Stacked 150 mm long on a shaft, this sheet forms the core under a servo rotor's magnets.

What it has to suit:
- Shaft: 50 mm seat with a keyway 8 mm wide, its floor 22 mm from the axis.
- Magnets: eight per row, each an arc of 41° with an inner radius of 45 mm, bonded on. They need locating while the adhesive sets.
- There are two rows of 75 mm. The second must stand 7.5° round from the first, to cancel cogging.
- Torque: 96 N m peak, reversing, at up to 2,000 rpm.
- Cost: as few different tools as possible for the two rows.

The yearly need is 900,000 sheets.

Two rows at different angles would normally mean two sheets or two keyways. Here one sheet does both. Its poles lie 3.75° off the key tab, so turning it face down puts them 3.75° to the other side, and the rows end up 7.5° apart. One progressive die makes them all, from 0.5 mm M400-50A with an insulating phosphate coat.

The outside is 90 mm, to match the magnets. Eight pips, 2.6 mm wide and 1.2 mm high, stand in the 3.1 mm gaps between magnets and locate them.

The bore is 50.06 mm, so the stack slides on. A tab 7.9 mm wide reaches in to 22.3 mm, clear of the keyway's floor. At 96 N m the tabs together bear about 4,100 N on 150 x 2.4 mm, 11 MPa, even without help from the bond.

CAD program (CadQuery, mm):

```python
"""Rotor lamination. Its tab keys it to the shaft. The poles lie half the stagger off the tab, and the rear row is stacked face down."""

import cadquery as cq

SHEET = 0.5  # each has an insulating coat
POLES = 8
STAGGER = 7.5
CORE_R = 45
CORE_BORE = 50.06
PIP_W, PIP_H, CORE_TAB_W, CORE_TAB_R = 2.6, 1.2, 7.9, 22.3
PIP_ANGLES = [STAGGER / 2 + (k + 0.5) * 360 / POLES for k in range(POLES)]

lamination = cq.Workplane("XY").circle(CORE_R).circle(CORE_BORE / 2).extrude(SHEET)

pip = cq.Workplane("XY").center(CORE_R, 0).rect(2 * PIP_H, PIP_W).extrude(SHEET)
for angle in PIP_ANGLES:
    lamination = lamination.union(pip.rotate((0, 0, 0), (0, 0, 1), angle))

tab = cq.Workplane("XY").center(0, CORE_TAB_R + 2).rect(CORE_TAB_W, 4).extrude(SHEET)
lamination = lamination.union(tab)

result = lamination
```
